- Job: a rocking beam with a cart's drive wheel at one end and a castor's arm at the other. One part should serve both sides; 800 a year.
- Datum: the gearbox's face on the axle; outward is toward the wheel.
- Gear motor: 42 mm diameter, inward of the face; pilot 26 x 3 mm, four M4 threads on 35 mm.
- Bearing: 26 mm outside, from 3.5 to 11.5 mm outward.
- Wheel: dished, 105 mm inside; rim from 6.5 mm inward, web at 14.5 mm outward.
- Pivot: 60 mm behind the axle, level with it, in two 12 mm bushes with 1 mm flanges. The fork's cheek is 13.4 mm inward.
- Castor arm: lies flat 7.5 mm above axle height, 25.5 mm inward; two M6 screws, 88 and 111 mm behind.
- A buffer 31.6 mm above the axle must leave 4 mm of movement.
- Loads: wheel 110 N, castor 85 N, doubled at floor joints.

Motor, bearing and pivot must line up, so I mill the beam from 6061-T6, with motor pocket, bearing seat and pivot bore in one set-up.

The beam is 22 mm thick and stays inboard of the fork's cheek. A 48 mm nose runs from it into the dished wheel, to 11 mm outward. One 26 mm bore through the nose centres the gearbox and holds the bearing in line with it. The M4 heads end at 13.2 mm, clear of the web.

The head is 54 mm high: 5.7 mm of metal over the 42.6 mm pocket, and 4.6 mm to the buffer. It tapers to a 15 mm tail, whose top is the arm's seat, tapped M6 right through. The outline is alike above and below the axle, so the part turns over for the other side.

Strength decides little. At the arm's first screw hole, 28 mm behind the pivot, 220 x 60 - 170 x 28 = 8,440 N mm on about 600 mm³ gives 14 MPa.

CAD program (OpenSCAD, mm):

```openscad
// Motor carrier. The rocker's beam, with a nose that reaches into the wheel. z runs outward along the axle from the gearbox's face, x to the rear.

$fn = 96;
eps = 0.01;

CLEAR_M4 = 4.5;  // clearance hole
CASTOR_H = 70;
TRACK = 290;
WHEEL_D = 125;
MOTOR_D = 42;
MOTOR_PCD = 35;
SHAFT_SHOULDER = 3.5;
BEARING_D = 26;
BEARING_W = 8;
WHEEL_MID = SHAFT_SHOULDER + BEARING_W / 2;  // the tread runs in the bearing's plane, so its load passes the gearbox by
AXLE_Z = WHEEL_D / 2;
MOTOR_X = TRACK / 2 - WHEEL_MID;
EDGE_BREAK = 0.5;  // lead-in of turned ends and bores
PIVOT_Y = 60;  // behind the axle and level with it
CARRIER_X = 112;
CARRIER_T = 22;
CARRIER_HEAD = 54;
CARRIER_TAPER = [15, 76];
CARRIER_END = 120;
CARRIER_CORNER = 12;
CARRIER_TAIL = 2 * (CASTOR_H - AXLE_Z);
CARRIER_POCKET = MOTOR_D + 0.6;
NOSE_D = 48;
NOSE_END = 11;
CARRIER_MID = CARRIER_X - MOTOR_X;
CARRIER_BACK = CARRIER_MID - CARRIER_T / 2;
CARRIER_FACE = CARRIER_MID + CARRIER_T / 2;
ARM_SCREW_Y = [88, 111];
PIVOT_BUSH_D = 12;

function unit(v) = v / norm(v);

// Arc of radius r that rounds corner p between its neighbours a and b.
function rounded(a, p, b, r) =
    let (
        u = unit(a - p),
        v = unit(b - p),
        half = acos(u * v) / 2,
        centre = p + unit(u + v) * r / sin(half),
        from = p + u * r / tan(half) - centre,
        start = atan2(from[1], from[0]),
        sweep = sign(cross(p - a, b - p)) * (180 - 2 * half),
        steps = ceil(abs(sweep) * $fn / 360)
    )
    [for (i = [0:steps]) centre + r * [cos(start + sweep * i / steps), sin(start + sweep * i / steps)]];

// Alike above and below the axle, so that one carrier serves both sides.
module carrier_outline() {
    head = CARRIER_HEAD / 2;
    tail = CARRIER_TAIL / 2;
    path = [
        [-head, head],
        [-head, -head],
        [CARRIER_TAPER[0], -head],
        [CARRIER_TAPER[1], -tail],
        [CARRIER_END, -tail]
    ];
    half = [
        for (i = [1:3]) each rounded(path[i - 1], path[i], path[i + 1], CARRIER_CORNER),
        path[4]
    ];
    polygon([
        each half,
        for (i = [len(half) - 1:-1:0]) [half[i][0], -half[i][1]]
    ]);
}

// Through bore from z0 to z1 with a lead-in at each end.
module bore(d, z0, z1) {
    r = d / 2;
    mouth = r + EDGE_BREAK + eps;
    rotate_extrude()
        polygon([
            [0, z0 - eps],
            [mouth, z0 - eps],
            [r, z0 + EDGE_BREAK],
            [r, z1 - EDGE_BREAK],
            [mouth, z1 + eps],
            [0, z1 + eps]
        ]);
}

module carrier() {
    difference() {
        union() {
            translate([0, 0, CARRIER_BACK])
                linear_extrude(CARRIER_T)
                    carrier_outline();
            translate([0, 0, CARRIER_MID])
                cylinder(d = NOSE_D, h = NOSE_END - CARRIER_MID);
        }
        translate([0, 0, CARRIER_BACK - eps])
            cylinder(d = CARRIER_POCKET, h = -CARRIER_BACK + eps);

        // H7: the gearbox's pilot, and the bearing, which floats in it
        bore(BEARING_D, 0, NOSE_END);

        for (a = [45:90:315])
            rotate([0, 0, a])
                translate([MOTOR_PCD / 2, 0, -1])
                    cylinder(d = CLEAR_M4, h = NOSE_END + 2);

        // H7: a bush from each side
        translate([PIVOT_Y, 0, 0])
            bore(PIVOT_BUSH_D, CARRIER_BACK, CARRIER_FACE);

        for (y = ARM_SCREW_Y)
            translate([y, 0, CARRIER_MID])
                rotate([90, 0, 0])
                    cylinder(d = 6, h = CARRIER_TAIL + 2, center = true);  // tapped M6
    }
}

carrier();
```
